Two 50 mm square aluminium tubes with 3 mm walls cross side by side at a right angle, and the single bolt between them lets them pivot. A corner piece has to stop that. Take the inner corner as zero: the first tube offers a flat face from 0 to 50 mm in x, rising in y. The second runs along x below y = 0, and its top face stands 50 mm out from the first tube's face. The bolt's axis is at x 25, y -25.

The moment reaches 340 N m and presses the piece onto the second tube. There are four such corners in a rig, of both hands, so eight pieces a year, out in the weather.

The piece needs one surface flat on each tube. It is a triangular web, 155 mm along both sides, with a 50 mm flange folded up on each. The web is riveted to one tube and a flange to the other. The shape is its own mirror image, so one part serves both hands.

The web's 4.9 mm rivet holes are 100 and 125 mm from the corner, or 125 and 150 mm from the bolt's level. Two rivets share 340/0.1375 = 2.5 kN along the second tube and 2.1 kN across it, or 110 MPa of bearing pressure. The flange has three holes, at 90, 115 and 140 mm.

Stainless 304 is laser-cut and bent on a brake, with no tooling for eight a year and no coating. The inside radius equals the 3 mm thickness. A relief at the corner lets both bends run out, and the flanges' free corners are rounded to 6 mm.

The part in build123d (millimetres):

```python
"""Gusset bracket. It is its own mirror image, so one piece serves left and right."""

from collections import namedtuple
from build123d import *

TUBE = 50
HALF = TUBE / 2
RIVET = 4.8
RIVET_HOLE = RIVET + 0.1
HEAVY_SHEET = 3
CORNER_R = 6
GUSSET_L, GUSSET_TIP, GUSSET_RELIEF = 155, 15, 7
FLANGE_HOLES, WEB_HOLES = (90, 115, 140), (100, 125)  # from the bracket's corner
X, Y, Z = Vector(1, 0, 0), Vector(0, 1, 0), Vector(0, 0, 1)
CUT = Mode.SUBTRACT
STANDING = (Align.CENTER, Align.CENTER, Align.MIN)


def pose(at, z=Z, x=None):
    """The place whose z axis runs along z from at."""
    return Location(Plane(origin=at, z_dir=z, x_dir=x))


def rod(d, length, at=(0, 0, 0), way=Z, mode=Mode.ADD):
    with Locations(pose(at, way)):
        Cylinder(d / 2, length, align=STANDING, mode=mode)


def bore(d, length, at=(0, 0, 0), way=Z):
    rod(d, length, at, way, CUT)


def folded(points, thickness, radius, plane):
    """The section of a folded sheet, from its middle line and inside radius."""
    with BuildSketch(plane) as sketch:
        with BuildLine():
            FilletPolyline(*points, radius=radius + thickness / 2)
        trace(line_width=thickness)
    return sketch.sketch


def round_corners(builder, points):
    """Rounds a sheet's free corners; each point lies in the middle of the thickness."""
    fillet([builder.edges().sort_by_distance(point)[0] for point in points], CORNER_R)


GUSSET_WEB_HOLES = [(u, HALF) for u in WEB_HOLES]
Bracket = namedtuple("Bracket", "length flange_holes web_holes")  # along y; the side along x is GUSSET_L
GUSSET = Bracket(GUSSET_L, FLANGE_HOLES, GUSSET_WEB_HOLES + [(y, x) for x, y in GUSSET_WEB_HOLES])
size = GUSSET

t, relief = HEAVY_SHEET, GUSSET_RELIEF
flat, mid = 2 * t, t / 2
line = [(mid, TUBE), (mid, mid), (flat + 1, mid)]
with BuildPart() as bracket:
    with BuildSketch():
        Polygon((relief, relief), (relief, flat), (GUSSET_L, flat), (GUSSET_L, GUSSET_TIP), (GUSSET_TIP, size.length), (flat, size.length), (flat, relief), align=None)
    extrude(amount=t)
    extrude(folded(line, t, t, Plane.YZ.offset(relief)), GUSSET_L - relief, dir=X)
    extrude(folded(line, t, t, Plane.XZ.offset(-relief)), size.length - relief, dir=Y)
    round_corners(bracket, [(GUSSET_L, mid, TUBE), (mid, size.length, TUBE)])
    for along, inward, holes in ((X, Y, FLANGE_HOLES), (Y, X, size.flange_holes)):
        for u in holes:
            bore(RIVET_HOLE, t, along * u + Z * HALF, inward)
    for x, y in size.web_holes:
        bore(RIVET_HOLE, t, (x, y, 0))

result = bracket.part
```
